A vacuum pump on rubber mounts blows out through a flexible metal hose and then a 28 mm stainless steel pipe. Users connect their own exhaust hose to the pipe's end, and their tugging must not reach the pump. Please design the support that ties the pipe to the cabinet's floor.

The pipe runs level, its axis 120 mm above the top of the 2 mm sheet steel floor. Its end flange and weld neck finish 1 mm before your datum, and its first bend begins 56 mm behind it. The support must hold the pipe at the datum. The floor has two 5.5 mm holes, 19 mm behind the datum and 15 mm either side of the pipe.

Take a pull of 100 N along the pipe. The air is warm and may carry oil mist. We need 30 a year.

A pull at 120 mm height wants a wide foot and an upright that is stiff enough. One angle does both: 304 sheet 4 mm thick and 50 mm wide, laser cut and bent once. It needs no paint and welds to the stainless pipe.

The foot is 32 mm long, with two 5.5 mm holes over those in the floor. The upright is 116 mm high, and a saddle of 28.04 mm is cut into its top. The saddle's centre lies 4 mm above the edge, so it holds less than half the pipe. The pipe drops in from above and is then welded.

At the bend, 100 N x 120 mm is 12 N m. Over 50 x 4²/6 = 133 mm³ that gives 90 MPa, under half the yield of 304. Thickness counts squared here: at 2.5 mm it would be 230 MPa, and the stay would bend.

CAD program (build123d, mm):

```python
"""Exhaust stay."""

import math
from build123d import *

SKIRT_Z = 100
DECK_T = 2
HOSE_Y = 182
HOSE_Z = 268
TUBE = 40
BEARER_T = 8
BEARER_Z = SKIRT_Z - 2
LOW_Z = BEARER_Z + BEARER_T + TUBE / 2
POST_Z = LOW_Z + TUBE / 2
FLOOR_Z = POST_Z + DECK_T
COPE_D = 28.04
STAY_X = 91
STAY_T = 4
PX = (1, 0, 0)
PY = (0, 1, 0)
PZ = (0, 0, 1)
ADD, CUT, BOTH = Mode.ADD, Mode.SUBTRACT, (-1, 1)
CLEAR = {3: 3.4, 4: 4.5, 5: 5.5, 6: 6.6, 8: 9}


def at(point, z_way=PZ, x_way=None):
    """The place whose origin is point and whose z and x axes point these ways."""
    return Location(Plane(point, x_dir=x_way or (PY if abs(tuple(z_way)[0]) > 0.9 else PX), z_dir=z_way))


def boss(d, points, way, length, mode=ADD):
    with Locations(*[at(p, way) for p in points]):
        Cylinder(d / 2, length, align=(Align.CENTER, Align.CENTER, Align.MIN), mode=mode)


def drill(d, points, way, depth):
    boss(d, points, way, depth, CUT)


def profile(plane, *outlines):
    """A sketch of closed outlines; a corner (u, v, radius) is rounded."""
    with BuildSketch(plane) as sketch:
        for corners in outlines:
            turn = sum(a[0] * b[1] - b[0] * a[1] for a, b in zip(corners, [*corners[1:], corners[0]]))
            Polygon(*[c[:2] for c in (corners if turn > 0 else corners[::-1])], align=None)
        round_corners = [c for corners in outlines for c in corners if len(c) > 2 and c[2]]
        for radius in sorted({c[2] for c in round_corners}):
            fillet([v for v in sketch.vertices() if any(c[2] == radius and math.hypot(v.X - c[0], v.Y - c[1]) < 1e-4 for c in round_corners)], radius)
    return sketch.sketch


def prism(axis, ends, *outlines, mode=ADD):
    """Outlines extruded along X (drawn in y, z), Y (x, z) or Z (x, y) from one end to the other."""
    start = min(ends)
    plane, way = {"X": (Plane.YZ.offset(start), PX), "Y": (Plane.XZ.offset(-start), PY), "Z": (Plane.XY.offset(start), PZ)}[axis]
    extrude(profile(plane, *outlines), max(ends) - start, dir=way, mode=mode)


def angle_section(leg_u, leg_v, t):
    """Sheet bent square at an inside radius of t, its heel on the origin."""
    return [(0, 0, 2 * t), (leg_u, 0), (leg_u, t), (t, t, t), (t, leg_v), (0, leg_v)]


STAY_HOLES = [(STAY_X + 19, HOSE_Y + s * 15) for s in BOTH]

height = HOSE_Z - FLOOR_Z
with BuildPart() as stay:
    prism("Y", (-25, 25), angle_section(32, height - 4, STAY_T))
    drill(COPE_D, [(0, 0, height)], PX, STAY_T)
    drill(CLEAR[5], [(x - STAY_X, y - HOSE_Y, 0) for x, y in STAY_HOLES], PZ, STAY_T)

result = stay.part
```
